On top of a patrol robot's 160 mm column comes a piece that carries a ring of eyes and, above it, the turning camera head of under 10 kg. Heights are from the column's top. The column ends in a lid with a 60 mm hole and four M6 threads on a 110 mm circle, the first 22.5° to the left of straight ahead. Eight camera and lamp barrels look out level at 62 mm, 45° apart, one of them straight ahead. Each has an M28 body with two flats 25 mm apart, a 32 mm head, and is 36 mm long; a nut pulls it tight from inside. The camera head's foot is 200 mm across, with a 169.8 mm spigot and four M6 screws on 186 mm, the first 45° from straight ahead, and should sit near 157 mm. Cables for all of it rise through the middle. Rain falls on it. 200 a year.

The shape is a cup that flares from 164 to 225 mm. From solid it would start as a 17 kg billet, so I cast it in sand in A356, which suits 200 a year with a simple pattern and a core. The core is needed because the room inside widens to 207 mm under the rim's 170 mm bore. It is then turned for the two round fits.

At 164 mm the barrels leave a 92 mm space in the middle for cables. The wall is 7 mm thick, and inside it eight flat pads bring it to 10 mm, so that each nut pulls on a flat face. The barrel holes have two upright flats, which keep every picture level, and a 2.2 mm recess for the barrel's head. Below, a 59.6 mm spigot centres the piece on the lid. The rim is a 12 mm thick ring with a 170 mm bore, deep enough for the M6 threads. Against rain, the piece is bedded on the lid in flange sealant, and so is the camera head's foot on the rim; each barrel sits on a gasket of its own.

CAD program (CadQuery, mm):

```python
"""Column head."""

import math
import cadquery as cq

COLUMN_RING_T = 8
COLUMN_TOP_PCD = 110
COLUMN_WAY = 60
COLUMN_SEAM, LENS_Z, FLARE_START, FLARE_RIM, FLARE_TOP = 835, 897, 944, 976, 992
LENS_RING_D, FLARE_D, FLARE_BORE = 164, 225, 170
LENS_D, LENS_THREAD, LENS_SEAT = 32, 28, 2.2
LENS_FLATS = 25
LENS_WALL = 10
HEAD_PCD = 186
CLEAR = {1.6: 1.8, 3: 3.4, 4: 4.5, 5: 5.5, 6: 6.6, 8: 9, 10: 11}


def turned(*points):
    """A round piece, from (diameter, z) points; a third number rounds that corner, or chamfers it if negative."""
    spots = [cq.Vector(d / 2, z) for d, z, *_ in points]
    section = cq.Workplane("XZ")
    for k, (_, _, *size) in enumerate(points):
        p, size = spots[k], size[0] if size else 0
        a = (spots[k - 1] - p).normalized()
        b = (spots[(k + 1) % len(spots)] - p).normalized()
        half = a.getAngle(b) / 2
        back = size / math.tan(half) if size > 0 else -size
        start, end = p + a * back, p + b * back
        section = section.lineTo(start.x, start.y) if k else section.moveTo(start.x, start.y)
        if size > 0:
            mid = p + (a + b).normalized() * (size / math.sin(half) - size)
            section = section.threePointArc((mid.x, mid.y), (end.x, end.y))
        elif size < 0:
            section = section.lineTo(end.x, end.y)
    return section.close().revolve(360, (0, 0, 0), (0, 1, 0))


FLARE_T, COLUMN_HEAD_BORE = 12, LENS_RING_D - 14
COLUMN_HEAD_ROOM = [(d, z - COLUMN_SEAM, *r) for d, z, *r in ((FLARE_BORE, FLARE_TOP - FLARE_T), (FLARE_D - 13, FLARE_TOP - FLARE_T, 2), (COLUMN_HEAD_BORE, FLARE_START + 3, 12), (COLUMN_HEAD_BORE, COLUMN_SEAM + COLUMN_RING_T, 5))]


def lens_plane(depth):
    """The upright plane of the first lens, this far inside the ring's outside."""
    return cq.Workplane("YZ", origin=(LENS_RING_D / 2 - depth, 0, LENS_Z - COLUMN_SEAM))


def lens_hole():
    """A barrel's hole: round, with two upright flats, and a round seat outside."""
    hole = (
        lens_plane(LENS_WALL)
        .circle(LENS_THREAD / 2 + 0.25)
        .extrude(LENS_WALL)
        .intersect(lens_plane(LENS_WALL).rect(LENS_FLATS + 0.1, LENS_D).extrude(LENS_WALL))
        .edges("|X")
        .fillet(4)
    )
    seat = lens_plane(LENS_SEAT).circle((LENS_D + 0.5) / 2).extrude(LENS_WALL)
    return hole, seat


def lens_pad():
    """Flat cast inside the wall, for a barrel's nut."""
    return lens_plane(LENS_WALL).rect(44, 44).extrude(4)


def make_column_head():
    cone, rim, top = (z - COLUMN_SEAM for z in (FLARE_START, FLARE_RIM, FLARE_TOP))
    head = turned(
        (COLUMN_WAY - 10, -3, -0.5), (COLUMN_WAY - 0.4, -3, -0.5), (COLUMN_WAY - 0.4, 0),
        (LENS_RING_D, 0, -1.5), (LENS_RING_D, cone, 12), (FLARE_D, rim, 5), (FLARE_D, top, 4),
        (FLARE_BORE, top, -0.5), *COLUMN_HEAD_ROOM, (COLUMN_WAY - 10, COLUMN_RING_T),
    )

    pad = lens_pad()
    hole, seat = lens_hole()
    for angle in range(0, 360, 45):
        head = head.union(pad.rotate((0, 0, 0), (0, 0, 1), angle))
    for angle in range(0, 360, 45):
        for tool in (seat, hole):
            head = head.cut(tool.rotate((0, 0, 0), (0, 0, 1), angle))

    column_top_screws = (
        cq.Workplane("XY", origin=(0, 0, COLUMN_RING_T))
        .polarArray(COLUMN_TOP_PCD / 2, 22.5, 360, 4)
        .circle(CLEAR[6] / 2)
        .extrude(-COLUMN_RING_T)
    )
    head_screws = (
        cq.Workplane("XY", origin=(0, 0, top))
        .polarArray(HEAD_PCD / 2, 45, 360, 4)
        .circle(6 / 2)
        .extrude(-(FLARE_T + 0.5))
    )
    return head.cut(column_top_screws).cut(head_screws)


result = make_column_head()
```
